- Fixes the nose cone of a pipette controller to its housing, and lets users take the whole nose off by hand.
- Datum: the housing's round seat, 26.4 mm across, facing down.
- Above it: a wall 1.8 mm thick with a 14.4 mm hole, then a fixed female thread 14 x 1.25, 5 mm deep.
- Below it: the cone's male thread 29 x 1.25, 4.5 mm long. The cone's shoulder, 32 mm across, comes to 7.5 mm below the datum. This thread and the fixed one are both acetal.
- A filter disc, 25 mm across, reaches up to 2.3 mm below the datum. From it a rubber sleeve of 9.6 mm, stretched to about 10 mm over the filter's hub, goes up through everything.
- Loads: about 0.25 N m by hand; a full 100 mL pipette held level, about 2.5 N at 200 mm.
- Wiped with ethanol; 20,000 a year.

Two threads with a flange between them make the whole part. The lower one is female, 5.7 mm deep, and swallows the cone's 4.5 mm with room to spare, so the shoulders meet. The upper one stands on a boss that passes the wall and gives 4.5 mm of thread. The web between is 1.8 mm thick and clears the filter by 0.5 mm.

The boss is bored 10.4 mm, so the rubber sleeve, about 10 mm once stretched, passes with 0.2 mm all round. That leaves 1.8 mm of wall before the thread is cut into it. The level pipette tips the collar with 0.5 N m; over the seat's 13.2 mm radius that pulls the thread with about 38 N, which is little for a 14 mm thread.

Outside it is 32.4 mm across, flush with the cone to 0.2 mm, with 40 small ribs for wet gloves. At that radius 0.25 N m takes about 15 N at the rim. It is moulded in acetal, like both threads it meets. That pair can squeak and wears faster than acetal on another plastic, but a few slow turns by hand do it little harm. Jaws release the upper thread, and the core unscrews from the lower.

The part in build123d (millimetres):

```python
"""Collar. z runs up from the cone's shoulder; the housing's seat, the brief's datum, is at z = 7.5."""

import math
from build123d import *

UP = (Align.CENTER, Align.CENTER, Align.MIN)
CUT = Mode.SUBTRACT
DRAFT = 0.6  # degrees, on the outside and in the bore
SLOPE = math.tan(math.radians(DRAFT))
WALL = 1.8
COLLAR_D, COLLAR_H, COLLAR_RIBS = 32.4, 7.5, 40
CONE_THREAD = 29
PORT_THREAD = 14
THREAD_L = 4.5
SEAT_D = 9.6


def peg(d, start, end, slope=SLOPE):
    """A round pin along z that narrows from start to end; a negative slope widens it."""
    length = abs(end - start)
    return Solid.make_cone(d / 2, d / 2 - slope * length, length, Plane((0, 0, start), z_dir=(0, 0, end - start)))


def turned(*points):
    """A body of revolution about z, from (radius, z) corners."""
    with BuildPart() as body:
        with BuildSketch(Plane.XZ):
            Polygon(*points, align=None)
        revolve(axis=Axis.Z)
    return body.part


r, bore = COLLAR_D / 2, SEAT_D / 2 + 0.4
boss = COLLAR_H + WALL + THREAD_L
with BuildPart() as collar:
    add(peg(COLLAR_D, 0, COLLAR_H))
    fillet(collar.edges().filter_by(GeomType.CIRCLE).sort_by(Axis.Z)[-1], 1.2)
    chamfer(collar.edges().filter_by(GeomType.CIRCLE).sort_by(Axis.Z)[0], 0.3)
    with PolarLocations(r - 0.15, COLLAR_RIBS):
        add(turned((0, 0.3), (0.55, 0.3), (0.45, COLLAR_H - 1.8), (0.1, COLLAR_H - 1.1), (0, COLLAR_H - 1.1)))
    Cylinder(PORT_THREAD / 2, boss, align=UP)
    Cylinder(CONE_THREAD / 2, COLLAR_H - WALL, align=UP, mode=CUT)
    add(peg(2 * bore, boss, 0, -SLOPE), mode=CUT)

result = collar.part
```
